We need the member that joins the two hips of a wearable leg exoskeleton, behind the wearer's pelvis. Measure x sideways from its middle.

- A two-piece clamp grips it over the middle 54 mm, in a round seat of 30 mm. A 6 mm pin crosses it front to back at x = 0.
- Each end enters a hip block: a 30.2 mm bore with its mouth at x = 182 and its bottom at 274. Two vertical M8 bolts pass through at x = 224 and 246. Plugs turned to suit will back up the ends if they are hollow.
- On one leg with the back load, it bends with 79 N m at a block's mouth. Each hip drive also twists its half with up to 56 N m.

It is used indoors, and every gram is worn. Ten a year.

The seats fix the outside at 30 mm, so the wall is the real choice. A solid bar wastes weight near the axis; I take 6061-T6 tube with a 2.5 mm wall. Its section modulus is 1,372 mm³, so 79 N m gives 58 MPa. The 56 N m of twist adds 20 MPa of shear. The alloy yields near 275 MPa.

The tube is sawn to 516 mm. Its ends stand at x = 258, which leaves 16 mm to the bottom of each bore and 12 mm of tube beyond the outer bolt's centre.

The four bolt holes are 8.4 mm and go through both walls; the middle hole is 6.1 mm for the pin. That hole runs front to back, so it lies at mid-height, where vertical bending stresses the tube least. A drilling jig keeps the vertical and horizontal holes square to each other.

CAD program (CadQuery, mm):

```python
"""Crossbar."""

import cadquery as cq

LEG_X = 205
CLOSE = {4: 4.3, 5: 5.3, 8: 8.4}  # close clearance holes
ADJUST_D = 6.1
BAR_D, BAR_WALL, BAR_HALF = 30, 2.5, 258
BLOCK_BOLTS = (19, 41)
SIDES = (1, -1)

bar = (
    cq.Workplane("YZ")
    .circle(BAR_D / 2)
    .circle(BAR_D / 2 - BAR_WALL)
    .extrude(BAR_HALF, both=True)
    .copyWorkplane(cq.Workplane("XY").workplane(offset=BAR_D / 2))
    .pushPoints([(side * (LEG_X + x), 0) for side in SIDES for x in BLOCK_BOLTS])
    .hole(CLOSE[8])
    .copyWorkplane(cq.Workplane("XZ").workplane(offset=BAR_D / 2))
    .pushPoints([(0, 0)])
    .hole(ADJUST_D)
)

result = bar
```
